Design the top of a steering servo: it closes the gear room and bolts the servo to a truck. Heights are from the servo's base, x from its middle.

It sits at 23.5 on a body 40.2 × 19.9 mm there, over a lip 37.8 × 17.5 and 0.8 high, cut back to 2 mm from each screw's axis. The truck's tray face is at 26.7, with M3 screws on 49.5 × 10. Four 2 mm screws at ±17.9, ±7.7 come up from below to 29.4.

Inside, at x 10.1, a 10 mm bearing lies from 34.4 to 36.9 and takes 100 N; its 5.9 mm splined shaft needs 3.5 mm free below 41.8. A lug on that shaft, 3 mm wide, 7.2 mm in reach and topping out at 33.4, must stop 95° each side of +x, with 0.59 N m. Gear pins of 1.5 mm end at 34.8 (x −0.9, pushing sideways with 75 N) and 35.5 (x −10.05). Both gears on them top out at 34.1; the first is 14.8 mm across from 31.4 up and has a well 4.4 mm wide and 1.6 deep, and the second is 15.6 mm across at its widest. The shaft's own gear is 17.2 mm across and tops out at 31. Expect fuel, dust and damp. Yearly need: 60,000.

The cover holds the upper bearing and the tops of both pins, so it must keep its size in damp and fuel: moulded PBT-GF30, with 1.1 mm walls. The mould parts at the underside of the ears, and the walls are drafted both ways from there. The ears are 2.4 mm thick, with open 4.6 mm holes and a rib on each.

The bearing slips into a 10.02 mm seat, relieved over its inner ring. The long pin needs depth, so a 4 mm boss reaches down into the gear's well and takes in 2.2 mm of the pin. The lead-in and the pin's own chamfer leave 1.85 mm of that to bear. At 75 N that is 75 / (1.5 × 1.85) = 27 MPa.

At the stops the lug pushes with 590 / 6.25 = 94 N. Each stop is a 1.4 mm rib, and a buttress behind it makes it 3.3 mm deep. Each case screw reaches 5.9 mm into a 1.7 mm pilot hole and forms its own thread. The boss round the shaft ends at 37.8 and leaves 4 mm of spline. The top also has a recessed panel and a dimple.

CAD program (build123d, mm):

```python
"""Gear cover."""

import math
from build123d import *

CASE_L, CASE_W, CORNER_R = 40.6, 20.3, 1.2  # at the bottom seam
DRAFT = 0.5
COVER_WALL = 1.1
BOTTOM_SEAM, COVER_SEAM = 3, 23.5
EDGE_R = 0.25
ROOT_R = 0.4  # inside corners
EAR_L, EAR_W, EAR_T, EAR_Z, EAR_R = 54.4, 18.4, 2.4, 26.7, 1
MOUNT_X, MOUNT_Y, MOUNT_D, MOUNT_SLOT = 49.5, 10, 4.6, 2.7
RIB_W, RIB_H, RIB_FLAT_X, RIB_TIP_X = 1.7, 0.7, 22.5, 25.2
SHOULDER_Z, SHOULDER_LOW, TOP_Z = 36.3, 33.3, 36.9
SHOULDER_X = (-2, 17.5)  # level between these
PANEL_X, PANEL_W = (-16.2, -2.5), 18.4
PANEL_FOOT_X, PANEL_FOOT_W = (-18.6, -2.3), 18.8
RECESS_X, RECESS_W, RECESS_DEPTH = (-15.5, -3.5), 16.8, 0.4
DIMPLE_X, DIMPLE_D, DIMPLE_DEPTH, PIP_D = -7.1, 3.4, 0.3, 1.2
PLATFORM_X, PLATFORM_W, PLATFORM_R = (-1.4, 18.2), 18.9, 1
TAB_X, TAB_R, GROOVE = -2.1, 1.9, 1
BOSS_FOOT_D, BOSS_TOP_D, BOSS_Z, SHAFT_HOLE = 13.2, 11.5, 37.8, 6.3
OUTPUT_X, OUTPUT_CENTRES, PIN_CENTRES = 10.1, 11, 9.15
CENTRE_X = OUTPUT_X - OUTPUT_CENTRES
MOTOR_X = CENTRE_X - PIN_CENTRES
TRAVEL = 95  # each side of neutral
SEAT_PLAY = 0.02
END_PLAY = 0.1
LEAD_IN, SMALL_LEAD_IN = 0.3, 0.2
WHEEL_3_Z = (31.4, 34.1)
RECESS_3 = 1.6
LUG_W = 3
LUG_TOP = 33.4
PIN_D, LONG_PIN, SHORT_PIN, LONG_PIN_Z, SHORT_PIN_Z = 1.5, 13.8, 9.8, 21, 25.7
PIN_ROOM = 0.25
PIN_BOSS_D = 3.2
LONG_BOSS_D = 4
BEARING_D = 10
BEARING_W = 2.5
BEARING_Z = 34.4
OUTER_RING_BORE = 8.8
SEAT_TOP = BEARING_Z + BEARING_W + END_PLAY
STEP_Z, CEILING_Z, ATTIC_W = 32.3, 35.2, 16.6
ATTIC_X, CEILING_X = (-17.6, 18.8), (-15.7, 16.9)
STOP_R, STOP_L, STOP_T, STOP_Z = 5.3, 4, 1.4, 31.5
BUTTRESS_R, BUTTRESS_L = 5.9, 3.3  # it ends clear of the tips of the long pin's gear
SCREW_D = 2
SCREW_PILOT = 1.7
SCREW_X, SCREW_Y = 35.8, 15.4  # pattern
COVER_BOSS_R = 1.9
CORED_UNDER_TOP = 2.6  # the cover's pilot holes end this far under its shoulder
UP = (Align.CENTER, Align.CENTER, Align.MIN)
DOWN = (Align.CENTER, Align.CENTER, Align.MAX)


def lean(height):
    """How far a drafted wall leans in over that height."""
    return height * math.tan(math.radians(DRAFT))


SEAM_INSET = lean(COVER_SEAM - BOTTOM_SEAM)
EAR_INSET = SEAM_INSET - lean(EAR_Z - COVER_SEAM)  # the cover is widest at its ears
SCREWS = [(i * SCREW_X / 2, j * SCREW_Y / 2) for i in (-1, 1) for j in (-1, 1)]


def level(z):
    return Plane.XY.offset(z)


def outline(inset):
    """The plan of the case, that far inside the bottom seam."""
    with BuildSketch() as plan:
        RectangleRounded(CASE_L - 2 * inset, CASE_W - 2 * inset, CORNER_R - inset)
    return plan.sketch


def room(inset, boss_r):
    """The plan of a room inside the walls, less the four screw bosses."""
    with BuildSketch() as plan:
        Rectangle(CASE_L - 2 * inset, CASE_W - 2 * inset)
        with GridLocations(CASE_L, CASE_W, 2, 2):
            RectangleRounded(CASE_L - SCREW_X + 2 * boss_r, CASE_W - SCREW_Y + 2 * boss_r, boss_r, mode=Mode.SUBTRACT)
    return plan.sketch


def span(ends, width, radius=0):
    """A rectangle on the centre line, between two values of x."""
    with BuildSketch() as plan:
        with Locations((sum(ends) / 2, 0)):
            Rectangle(ends[1] - ends[0], width)
        if radius:
            fillet(plan.vertices(), radius)
    return plan.sketch


def pin_socket(d, depth):
    """A plain blind bore from z = 0 upward, with its lead-in"""
    with BuildPart() as socket:
        Cylinder(d / 2, depth, align=UP)
        Cone(d / 2 + SMALL_LEAD_IN, d / 2, SMALL_LEAD_IN, align=UP)
    return socket.part


def ear_plate():
    """Both ears with their open holes and blended edges."""
    with BuildPart() as ears:
        with BuildSketch(level(EAR_Z)):
            RectangleRounded(EAR_L, EAR_W, EAR_R)
            with GridLocations(MOUNT_X, MOUNT_Y, 2, 2):
                Circle(MOUNT_D / 2, mode=Mode.SUBTRACT)
            with GridLocations(EAR_L, MOUNT_Y, 2, 2):
                Rectangle(EAR_L - MOUNT_X, MOUNT_SLOT, mode=Mode.SUBTRACT)
        extrude(amount=EAR_T, taper=DRAFT)
        fillet(ears.faces().sort_by(Axis.Z)[-1].edges(), EDGE_R)
    return ears.part


def attic():
    """The top of the gear room, between the screw bosses and under the sloping ends"""
    inward = lean(STEP_Z - COVER_SEAM)
    with BuildPart() as space:
        loft([level(STEP_Z) * span(ATTIC_X, ATTIC_W), level(CEILING_Z) * span(CEILING_X, ATTIC_W - 0.2)], ruled=True)
        fillet(space.edges().group_by(Axis.Z)[-1], ROOT_R)
        extrude(level(STEP_Z) * room(SEAM_INSET + COVER_WALL + inward, COVER_BOSS_R + inward + 0.1), CEILING_Z - STEP_Z, mode=Mode.INTERSECT)
    return space.part


end, ear_top = CASE_L / 2 - SEAM_INSET, EAR_Z + EAR_T
seat_r = (BEARING_D + SEAT_PLAY) / 2
with BuildPart() as cover:
    # Body, drafted both ways from the ears, with its shoulder falling toward both ends.
    extrude(level(EAR_Z) * outline(EAR_INSET), TOP_Z - EAR_Z, taper=DRAFT)
    extrude(level(EAR_Z) * outline(EAR_INSET), COVER_SEAM - EAR_Z, taper=DRAFT)
    with BuildSketch(Plane.XZ):
        Polygon((-end - 0.1, SHOULDER_LOW), (SHOULDER_X[0], SHOULDER_Z), (SHOULDER_X[1], SHOULDER_Z),
                (end + 0.1, SHOULDER_LOW), (end + 0.1, BOSS_Z), (-end - 0.1, BOSS_Z), align=None)
    extrude(amount=CASE_W, both=True, mode=Mode.SUBTRACT)
    fillet(cover.edges().filter_by(lambda edge: edge.bounding_box().min.Z > SHOULDER_LOW), EDGE_R)

    # Bevelled panel with its recess, its dimple and the tab over the centre pin.
    loft([level(SHOULDER_LOW - 0.2) * span(PANEL_FOOT_X, PANEL_FOOT_W), level(TOP_Z) * span(PANEL_X, PANEL_W)], ruled=True)
    with Locations((TAB_X, 0, TOP_Z)):
        Cylinder(TAB_R, TOP_Z - CEILING_Z, align=DOWN)
    fillet(cover.edges().filter_by(lambda edge: edge.bounding_box().max.Z > TOP_Z - 0.01 and edge.center().X < PANEL_X[1] - 1), EDGE_R)
    extrude(level(TOP_Z) * span(RECESS_X, RECESS_W), -RECESS_DEPTH, mode=Mode.SUBTRACT)
    with BuildSketch(level(TOP_Z - RECESS_DEPTH)):
        with Locations((DIMPLE_X, 0)):
            Circle(DIMPLE_D / 2)
            Circle(PIP_D / 2, mode=Mode.SUBTRACT)
    extrude(amount=-DIMPLE_DEPTH, mode=Mode.SUBTRACT)

    # Platform and the boss round the shaft.
    with BuildSketch(level(CEILING_Z)):
        add(span(PLATFORM_X, PLATFORM_W, PLATFORM_R))
        with Locations((TAB_X, 0)):
            Circle(TAB_R + GROOVE, mode=Mode.SUBTRACT)
    extrude(amount=TOP_Z - CEILING_Z)
    fillet(cover.faces().group_by(Axis.Z)[-1].sort_by(Axis.X)[-1].edges(), EDGE_R)
    with Locations((OUTPUT_X, 0, TOP_Z)):
        Cone(BOSS_FOOT_D / 2, BOSS_TOP_D / 2, BOSS_Z - TOP_Z, align=UP)
    fillet(cover.edges().group_by(Axis.Z)[-1], EDGE_R)

    # Ears and their ribs.
    add(ear_plate())
    with BuildSketch(Plane.XZ):
        Polygon((-RIB_TIP_X, ear_top), (RIB_TIP_X, ear_top), (RIB_FLAT_X, ear_top + RIB_H), (-RIB_FLAT_X, ear_top + RIB_H), align=None)
    extrude(amount=RIB_W / 2, both=True)

    # Gear room, narrower under the ceiling
    extrude(level(COVER_SEAM) * room(SEAM_INSET + COVER_WALL, COVER_BOSS_R), STEP_Z - COVER_SEAM, taper=DRAFT, mode=Mode.SUBTRACT)
    add(attic(), mode=Mode.SUBTRACT)

    # Two buttressed ribs stop the output gear's lug, with 94 N at stall
    for r, size in ((STOP_R, (STOP_L, STOP_T)), (BUTTRESS_R, (STOP_T, BUTTRESS_L))):
        with BuildSketch(level(STOP_Z)):
            with Locations(Location((OUTPUT_X, 0), TRAVEL)):
                with Locations((r, LUG_W / 2 + lean(LUG_TOP - STOP_Z))):
                    Rectangle(*size, align=(Align.MIN, Align.MIN))
            mirror(about=Plane.XZ)
        extrude(amount=CEILING_Z - STOP_Z, dir=(0, 0, 1), taper=-DRAFT)

    # Seat in which the upper bearing's outer ring slips, relieved over the inner ring
    with Locations((OUTPUT_X, 0, BEARING_Z)):
        Cylinder(seat_r + COVER_WALL, CEILING_Z - BEARING_Z, align=UP)
        Cylinder(seat_r, SEAT_TOP - BEARING_Z, align=UP, mode=Mode.SUBTRACT)
        Cone(seat_r + LEAD_IN, seat_r, LEAD_IN, align=UP, mode=Mode.SUBTRACT)
    with Locations((OUTPUT_X, 0, SEAT_TOP)):
        Cylinder(OUTER_RING_BORE / 2, END_PLAY, align=UP, mode=Mode.SUBTRACT)
        Cylinder(SHAFT_HOLE / 2, BOSS_Z - SEAT_TOP, align=UP, mode=Mode.SUBTRACT)

    # Sockets in which the gear pins are a push fit; the long pin's boss reaches down into its gear's well
    for x, boss_d, thrust_z, pin_top in ((CENTRE_X, LONG_BOSS_D, WHEEL_3_Z[1] - RECESS_3, LONG_PIN_Z + LONG_PIN),
                                         (MOTOR_X, PIN_BOSS_D, WHEEL_3_Z[1], SHORT_PIN_Z + SHORT_PIN)):
        mouth = thrust_z + END_PLAY
        with Locations((x, 0, mouth)):
            Cone(boss_d / 2, boss_d / 2 + lean(CEILING_Z - mouth), CEILING_Z - mouth, align=UP)
            add(pin_socket(PIN_D, pin_top + PIN_ROOM - mouth), mode=Mode.SUBTRACT)

    # Pilot holes for the case screws
    for x, y in SCREWS:
        depth = (SHOULDER_Z if x > 0 else SHOULDER_LOW + 1) - CORED_UNDER_TOP - COVER_SEAM
        with Locations((x, y, COVER_SEAM)):
            Cone(SCREW_PILOT / 2, SCREW_PILOT / 2 - lean(depth), depth, align=UP, mode=Mode.SUBTRACT)
            Cone(SCREW_D / 2 + 0.1, SCREW_PILOT / 2 - 0.05, LEAD_IN, align=UP, mode=Mode.SUBTRACT)

result = cover.part
```
